Three ends of a robot arm's joints turn on the same kind of hollow axle, 15 a year in all. Each is screwed to a printed nylon link and carries one ball bearing.

Measured from the floor of the link's recess:
- Recess: 30.2 mm diameter, 1.5 deep.
- Bearing: 30 × 42 × 7 mm, from 4.5 to 11.5. Only its inner ring, up to 33.8 mm diameter, may be touched.
- Link: four M3 inserts on a 22 mm circle at 45° and every 90° on.
- On one of the three, a belt wheel sits at 13.5 and passes 10 N m into the link through two 4 mm dowels on that circle, at 0° and 180°. They reach 5 mm into the link and 11.5 mm into the wheel. The wheel's collar, 33.7 mm in diameter inside, reaches back to 12.3 round the axle's end. On the others nothing may stand beyond 13.5.
- A cable bundle of about 9 mm runs through the middle of those two others.
- Radial load: 350 N.
- The axle must come out again for service.

Screws, dowels and cables all have to pass inside a 30 mm bearing, so the wall is planned from the 22 mm circle. A 14 mm bore passes the bundle and leaves 2 mm of metal on either side of the dowels. The 6 mm counterbores leave about 1 mm, and they are only 3.5 mm deep, just enough to sink an M3 head.

I turn the hub from 6061-T6 and drill it from the flange. The seat is 29.97 mm: it slides into the bearing with a retaining compound, where a press fit would hinder service. Two M3 threads on the circle, at 90° and 270°, take the screws of a puller. Jacking screws against the link won't do: the compound covers π × 30 × 7 = 660 mm², so even a weak one of 5 MPa holds 3.3 kN, and two screw tips of 4 mm² would sink into the nylon at some 400 MPa. The puller's bridge stands on the bearing's outer ring and is open in the middle for cables and dowels. Its pull goes through the balls, so the bearing is renewed afterwards. The compound must be such a weak one of about 5 MPa: each M3 screw then pulls 1.65 kN, or 330 MPa over its 5 mm², about half the yield of class 8.8. A strong one of 25 MPa would hold 16.5 kN and tear both screws. The flange is 33.5 mm wide and 2 thick, so it locates the inner ring and clears the outer.

At 10 N m each dowel carries 10 / 0.022 = 455 N from wheel to link, and the hub between them only keeps it from tilting. From the middle of one grip to the middle of the other the lever is 5.75 + 13.5 + 2.5 = 21.75 mm, so the ends of the hub's holes bear up to 6 × 455 × 21.75 / (4 × 13.5²) = 81 MPa, well below the 276 MPa at which 6061-T6 yields. The link's nylon bears 455 / (4 × 5) = 23 MPa, about half its yield.

CAD program (CadQuery, mm):

```python
"""Arm hub. Hollow stub axle of shoulder and elbow, with two M3 holes for a puller"""

import math
import cadquery as cq


def polar(radius, angle):
    return (radius * math.cos(math.radians(angle)), radius * math.sin(math.radians(angle)))


def bolt_circle(d, count, first=45):
    return [polar(d / 2, first + 360 * k / count) for k in range(count)]


edge_break = 0.5
slip = 0.03  # hubs and shafts slide into their bearings, with a retaining compound that lets go to a puller
arm_bearing_bore = 30
hub_bore, hub_length, hub_flange, hub_seat = 14, 11.5, (33.5, 2), 10
hub_spots, hub_dowels, hub_jacks = bolt_circle(22, 4), bolt_circle(22, 2, 0), bolt_circle(22, 2, 90)
hub_counterbore, hub_dowel_d = 6, 4
CLEARANCE = {2: 2.4, 2.5: 2.9, 3: 3.4, 4: 4.5, 5: 5.5}

top = hub_length + hub_flange[1]
hub = (
    cq.Workplane("XY")
    .circle((arm_bearing_bore - slip) / 2)
    .extrude(hub_length)
    .faces(">Z")
    .workplane(origin=(0, 0, 0))
    .circle(hub_flange[0] / 2)
    .extrude(hub_flange[1])
    .faces(">Z")
    .workplane(origin=(0, 0, 0))
    .hole(hub_bore)
)
hub = hub.faces("<Z or >Z").edges().chamfer(edge_break)
hub = (
    hub.faces(">Z")
    .workplane(origin=(0, 0, 0))
    .pushPoints(hub_spots)
    .cboreHole(CLEARANCE[3], hub_counterbore, top - hub_seat)
)
hub = hub.faces(">Z").workplane(origin=(0, 0, 0)).pushPoints(hub_dowels).hole(hub_dowel_d)
hub = hub.faces(">Z").workplane(origin=(0, 0, 0)).pushPoints(hub_jacks).hole(3)

result = hub
```
